Two covers close the sides of a vacuum pump's cast housing and hide its bosses and clamping ears. One shape has to serve left and right. Sizes are taken from the shaft axis and the middle of the housing's length.
- Two M5 threaded bosses, 96 mm above and 89 mm below the axis at mid-length, end 80 mm out.
- The housing's wall is 75 mm out. Other bosses reach 82.5 mm within 27 mm of each end, and so do ears in the middle 6 mm. On the left, a screw head 108.5 mm up reaches 78.3 mm.
- The parts in front and behind stand 107 mm apart. The cover runs flush with the rear one: 170 mm wide overall, top 117.5 mm up, corners of 10 mm radius.
- Rails lie 98 mm below the axis.
- The wall warms to about 75 °C. Only hands load the cover.
- 6,000 a year.

One cover has to fit both sides, so its screws sit at mid-length and its ribs lie evenly about them. Turned end for end, it fits the other side, and one mould makes all 6,000.

It is injection moulded in ABS with a 2 mm wall. The inner face is 83 mm out, 0.5 mm clear of the bosses. The top curls inward but stops 75.7 mm out, before the corner turns level, so the mould opens straight sideways.

Hollow posts stand on the housing's bosses. The screws therefore clamp plastic against metal and do not bend the wall. Two ribs, 5 mm high, run 20 mm either side of the middle, where they pass between ears and bosses. At 1.3 mm they are thinner than the wall, to limit sink marks outside.

The cover is 105.5 mm long and has 0.75 mm free at each end. From 20 to 75 °C it grows 105.5 × 0.00009 × 55 = 0.5 mm.

The model, in build123d:

```python
"""Side cover."""

from build123d import *

DRAFT = 0.5
RIGHT = (1, 0, 0)
ON = (Align.CENTER, Align.CENTER, Align.MIN)
CUT = Mode.SUBTRACT
SEAT_V = 117
HOUSING_L = 107
HOUSING_W = 150
HOUSING_LOW = -97
BAND_W = 170
BAND_R = 10
COVER_WALL, COVER_SCREWS, COVER_SEAT = 2, (96, -89), 80


def slab(width, low, high, radius, mode=Mode.ADD):
    """A rounded rectangle on the centre line."""
    with Locations((0, (low + high) / 2)):
        RectangleRounded(width, high - low, radius, mode=mode)


outer, top, low, length = BAND_W / 2, SEAT_V + 0.5, HOUSING_LOW + 0.5, HOUSING_L - 1.5
with BuildPart() as cover:
    with BuildSketch():
        slab(BAND_W, low - 20, top, BAND_R)
        slab(BAND_W - 2 * COVER_WALL, low - 30, top - COVER_WALL, BAND_R - COVER_WALL, CUT)
    extrude(amount=length / 2, both=True)
    with BuildSketch(Plane.YZ.offset(HOUSING_W / 2 + 0.7)):
        with Locations((low, 0)):
            Rectangle(top - low + 2, length, align=(Align.MIN, Align.CENTER))
    extrude(amount=BAND_R, taper=DRAFT, mode=Mode.INTERSECT)
    with BuildSketch(Plane.YZ.offset(outer - COVER_WALL)):  # stiffening ribs
        with GridLocations(1, 40, 1, 2):
            Rectangle(160, 1.3)
    extrude(amount=-5, taper=1)
    with Locations([Plane((COVER_SEAT, v, 0), z_dir=RIGHT) for v in COVER_SCREWS]):
        Cone(4.5, 4.7, outer - COVER_SEAT - 1, align=ON)
        Cone(2.9, 2.75, outer - COVER_SEAT, align=ON, mode=CUT)

result = cover.part
```
